Under a drone's nose an electrical connector hangs on four rubber dampers. This part carries the front two. The datum is the ground under the machine's middle, in mm: x across, y rearward, z up.

It bolts to the nose with two M4 screws at (±26, −184, 295). They point forward and 11 degrees upward, and their heads must stay reachable from the front. The nose surface there slopes, and the part has to sit flat on it.

The dampers hang at x = ±52.5, y = −257. Each needs an 8 mm hole in a plate exactly 3 mm thick, with its underside at z = 224, and 12.5 mm of free width above for the damper's collar.

When the crew pushes the plug home from below, each damper passes on 12.5 N upward. The part lives in spray and sun. 150 a year.

The dampers sit 73 mm ahead of the screws and about 70 mm lower, so the part is two sloping struts with cross-ties. Printed PA12 gives this open shape in one piece without tooling, and it does not corrode.

Each strut is 8 mm wide and 7 mm deep. The plug's push bends it by 12.5 N × 73 mm = 0.9 N m. Over 65 mm³ that is 14 MPa, against about 48 MPa for the nylon. One tie joins the struts near the screws and another sits 70 per cent of the way down, so a sideways push is shared.

The struts end in 19 mm rings, 3 mm thick, that fit the dampers' necks. At the top, round pads are cut to the nose's own surface, so the screws pull on a matching face. Wells of 8.2 mm keep the way to the screw heads open.

The model, in CadQuery:

```python
"""Truss. The origin lies on the ground under the machine's middle; x runs across, y rearward and z up."""

import math
import cadquery as cq

BELLY_HEIGHT, BODY_PITCH = 223, 11
BODY = cq.Location((0, 0, BELLY_HEIGHT), (1, 0, 0), -BODY_PITCH)
PROFILE = [(-176, 0), (-188, 20), (-215, 189), (-108, 210), (171, 197.5), (183, 0)]
TRUSS_SCREW_X = 26
TRUSS_SCREW_Z = 35.5
TRUSS_SEAT_Y = -194.5
DAMPER_X = 52.5
DAMPER_YS = (-257, -125)
DAMPER_TOP = 224
RING_T = 3
RING_D = 19
RING_BORE = 8
X, Z = cq.Vector(1, 0, 0), cq.Vector(0, 0, 1)


def boss(at, way, d, length):
    """A round boss at a place."""
    return cq.Workplane(cq.Plane(at, X, way)).circle(d / 2).extrude(length)


def strut(a, b, width, depth):
    way = (b - a).normalized()
    profile = cq.Sketch().rect(width, depth).vertices().fillet(1.5)
    return cq.Workplane(cq.Plane(a, Z.cross(way), way)).placeSketch(profile).extrude((b - a).Length)


def crossbar(end, width, depth):
    """A strut from a point to its mirror image on the other side."""
    return strut(end, cq.Vector(-end.x, end.y, end.z), width, depth)


y = DAMPER_YS[0]
pitch = math.radians(BODY_PITCH)
forward = cq.Vector(0, -math.cos(pitch), math.sin(pitch))
eye = cq.Vector(*(BODY * cq.Location((TRUSS_SCREW_X, TRUSS_SEAT_Y, TRUSS_SCREW_Z))).toTuple()[0])
top, foot = eye + cq.Vector(4, 0, -6), cq.Vector(DAMPER_X - 3, y + 9, DAMPER_TOP + 4)
knee = top + (foot - top) * 0.7
damper = cq.Vector(DAMPER_X, y, DAMPER_TOP)

# The fuselage's side view, which trims the screw bosses to its front
fuselage = cq.Workplane("YZ").polyline(PROFILE).close().extrude(40, both=True)
fuselage = cq.Workplane(obj=fuselage.val().moved(BODY))

bores = (
    boss(eye, forward * -1, 4.4, 10)
    .union(boss(eye, forward, 8.2, 10))
    .union(boss(damper, Z, RING_BORE, RING_T))
    .union(boss(damper + Z * RING_T, Z, 12.5, 5))
    .mirror("YZ", union=True)
)

truss = (
    boss(eye, forward * -1, 12, 6)
    .union(strut(top, foot, 8, 7))
    .union(boss(damper, Z, RING_D, RING_T))
    .union(strut(foot + cq.Vector(0, 3, -1.5), foot + cq.Vector(1, -4, -1.5), 10, 5))
    .mirror("YZ", union=True)
    .union(crossbar(top, 6, 7))
    .union(crossbar(knee, 9, 4))
    .cut(fuselage)
    .cut(bores)
)

result = truss
```
